Background: a server slide's inner member leaves through the front of its middle member. This part sits in that opening, guides the inner member in, and stops it at the end of its travel. Heights are from the middle member's floor, lengths from its front.
- Floor 1.2 thick, with 4.5 mm holes on the centre line at 4.5 and 14, countersunk to 6.1 behind. Nothing may stand out behind.
- Side walls at least 14.17 off centre; chassis wall 8.35 high.
- The inner member is 22.4 wide. Its front tab, 18.75 wide and reaching down to 2.05, pushes this part to shut the slide.
- A latch arm passes 6.2 off centre. Its hook reaches out to 8.6, down to 2.15, and must be caught 10 mm behind the front with 250 N.
- The latch's base passes 5.15 high, and its boss stays within 6.2 of centre.
- A ball cage, its floor 0.35 to 0.85 high, must not come out.
- 40,000 a year.

So many small faces in one place call for a moulding, and the 250 N knock calls for glass-filled nylon, PA6-GF30.

Two posts stand on the floor. Their inner faces are 6.6 mm off centre, so the latch arm passes with 0.4 mm and the hook overlaps by 2.0. They are 4.7 high, under the latch's base, and overlap the hook by 2.55 in height. Each is 2.4 x 11.5 mm, so 250 N shears it at only 9 MPa. The hook uses one post; the other gives the inner member's tab a second face to push on.

Outside them, wings stand 11.6 mm off centre, 0.4 clear of the inner member, and flare at the front to lead it in. The 1.7 mm floor blocks the cage.

Two 4.3 mm pegs go through the holes and are heat staked into the countersinks, flush behind. The hook pulls 7.6 mm off centre, the middle of its overlap, which also twists the guide, so each peg takes 236 N and sees about 20 MPa in shear at its root, around the 1.8 mm core.

The model, in FreeCAD:

```python
"""Front guide."""

import math

import FreeCAD as App
import Part
from FreeCAD import Vector

T = 1.2
GUIDE_NOSE, GUIDE_L, GUIDE_T, GUIDE_H = 1.5, 18, 1.7, 6.8
WING_IN, WING_OUT, WING_LEAD = 11.6, 13.8, 4
POST_IN, POST_OUT, POST_L, POST_H = 6.6, 9, 11.5, 4.7
PEGS, PEG_D, PEG_HOLE, PEG_HEAD, PEG_CORE = [4.5, 14], 4.3, 4.5, 6.1, 1.8
DRAFT = 0.5  # degrees, on the wings and posts

sink = (PEG_HEAD - PEG_HOLE) / 2


def drafted(points, height):
    """Solid on top of the plate, narrowing upwards from a convex counterclockwise outline."""
    inset = height * math.tan(math.radians(DRAFT))
    up = Vector(0, 0, 1)
    base = [Vector(x, y, GUIDE_T) for x, y in points]
    top = []
    for i, p in enumerate(base):
        before = (p - base[i - 1]).normalize()
        after = (base[(i + 1) % len(base)] - p).normalize()
        inward = up.cross(before + after) * (inset / (1 + before.dot(after)))
        top.append(p + inward + up * height)
    outlines = [base, top]
    for i in range(len(base)):
        outlines.append([base[i - 1], base[i], top[i], top[i - 1]])
    faces = [Part.Face(Part.makePolygon(o + [o[0]])) for o in outlines]
    return Part.Solid(Part.Shell(faces))


plate = Part.makeBox(
    GUIDE_NOSE + GUIDE_L, 2 * WING_OUT, GUIDE_T, Vector(-GUIDE_NOSE, -WING_OUT, 0)
)

wing = drafted([
    (-GUIDE_NOSE, WING_OUT - T), (WING_LEAD, WING_IN), (GUIDE_L - T, WING_IN), (GUIDE_L, WING_OUT - T),
    (GUIDE_L, WING_OUT), (-GUIDE_NOSE, WING_OUT),
], GUIDE_H - GUIDE_T)

post = drafted([
    (-GUIDE_NOSE, POST_IN), (POST_L - GUIDE_NOSE, POST_IN),
    (POST_L - GUIDE_NOSE, POST_OUT), (-GUIDE_NOSE, POST_OUT),
], POST_H - GUIDE_T)

parts = []
for side in (wing, post):
    parts += [side, side.mirror(Vector(0, 0, 0), Vector(0, 1, 0))]

cores = []
for x in PEGS:
    parts.append(Part.makeCylinder(PEG_D / 2, T - sink, Vector(x, 0, sink - T)))
    parts.append(Part.makeCone(PEG_HEAD / 2, PEG_HOLE / 2, sink, Vector(x, 0, -T)))
    cores.append(Part.makeCylinder(PEG_CORE / 2, GUIDE_T, Vector(x, 0, 0)))

guide = plate.multiFuse(parts).removeSplitter()

result = guide.cut(cores).removeSplitter()
Part.show(result)
```
